This gear takes the drive from a small motor and passes it up to the next gear in a valve actuator's train.

- It turns on a fixed 2 mm steel pin. Heights are from the gear's underside.
- Driven by an acetal pinion: module 0.5, 10 teeth, 25° pressure angle, profile shift +0.3, centre 8.5 mm away, from -0.2 to 3.0 mm.
- Drives a glass-filled PBT wheel: module 0.5, 44 teeth, shift -0.3, centre 13.5 mm away, from 5.4 to 7.4 mm.
- Floor at -0.1 mm, ceiling at 7.7 mm.
- Tooth loads at motor stall torque: about 5 N in, 10 N out.
- About 1,900 rpm for 7 s at a time, a few times a day at most; greased for life.
- It should run quietly in a home.
- 20,000 a year.

The centre distances settle the teeth: 8.5 mm with a 10-tooth pinion of module 0.5 needs a 24-tooth wheel, and 13.5 mm with 44 teeth needs a 10-tooth pinion. Both come in one moulding, so nothing has to be pressed together or can slip.

At 10 N the teeth don't need glass fibre. Plain PA6 runs quietly and differs from both mating plastics, which helps against wear.

The wheel is 2.4 mm wide and stays within the motor pinion's face. The upper pinion runs from 5.0 to 7.6 mm and overlaps its partner at both sides, so float on the pin costs no contact. A plain hub, 6.4 mm across, bridges the height between them. The bore is 2.1 mm, free on the pin, and leaves almost 1 mm of plastic under the pinion's roots. The roots are fully rounded to spare the small teeth.

The part in CadQuery (millimetres):

```python
"""First gear. A plain hub lifts its pinion to the second gear's wheel."""

import math
import cadquery as cq

draft = 0.6
stages = [(0.5, 10, 24, 98), (0.5, 10, 44, 188), (0.5, 10, 40, 263), (0.5, 10, 44, 187), (0.75, 11, 30, 90), (1, 11, 46, 195.4)]
pressure_angle = 25
shift = 0.3
backlash = 0.12
pinion_z = [(116.4, 119.6), (121.6, 124.2), (117.2, 122), (113.2, 117.4), (108.1, 113.5), (100.2, 107.6)]  # bottom and top of each stage's pinion, as heights in the actuator; this gear has the second pinion and the first of the wheels below
wheel_z = [(116.6, 119), (122, 124), (117.4, 121.7), (113.5, 117.1), (107.6, 113.2), (100.3, 107.3)]
gear_pins = [(2, 14, 112), (2, 18, 108), (2, 18, 108), (3, 20, 100.4), (3, 20, 96.6)]  # diameter, length, foot


def polar(r, angle):
    return r * math.cos(math.radians(angle)), r * math.sin(math.radians(angle))


def teeth(module, count, moved, z):
    """An involute spur gear's outline with fully rounded roots, and a tooth on +X."""
    pitch, angle = module * count / 2, math.radians(pressure_angle)
    base, root, tip = pitch * math.cos(angle), pitch - module * (1.25 - moved), pitch + module * (1 + moved - 0.15 * (moved > 0))
    thick = (math.pi / 2 + 2 * moved * math.tan(angle) - backlash / 2 - 0.03 / module) / count

    def half(r):
        a = math.acos(min(base / r, 1))
        return math.degrees(thick + math.tan(angle) - angle - math.tan(a) + a)

    def at(r, side, k):
        return polar(r, 360 * k / count + side * half(r))

    start = max(base, root + module * (0.48 if moved > 0 else 0.36))
    middle = start + 0.4 * (tip - start)
    outline = cq.Workplane("XY", origin=(0, 0, z)).moveTo(*at(start, -1, 0))
    for k in range(count):
        outline = (
            outline.threePointArc(at(middle, -1, k), at(tip, -1, k))
            .lineTo(*at(tip, 1, k))
            .threePointArc(at(middle, 1, k), at(start, 1, k))
            .threePointArc(at(root, 0, k + 0.5), at(start, -1, k + 1))
        )
    return outline.close()


foot = min(wheel_z[0][0], pinion_z[1][0])
wheel = teeth(stages[0][0], stages[0][2], -shift, wheel_z[0][0] - foot).extrude(wheel_z[0][1] - wheel_z[0][0])
pinion = teeth(stages[1][0], stages[1][1], shift, pinion_z[1][0] - foot).extrude(pinion_z[1][1] - pinion_z[1][0])
hub = (
    cq.Workplane("XY", origin=(0, 0, wheel_z[0][1] - foot))
    .circle(6.4 / 2)
    .extrude(pinion_z[1][0] - wheel_z[0][1], taper=draft)
)

result = wheel.union(hub).union(pinion).faces("<Z").workplane().hole(gear_pins[0][0] + 0.1)
```
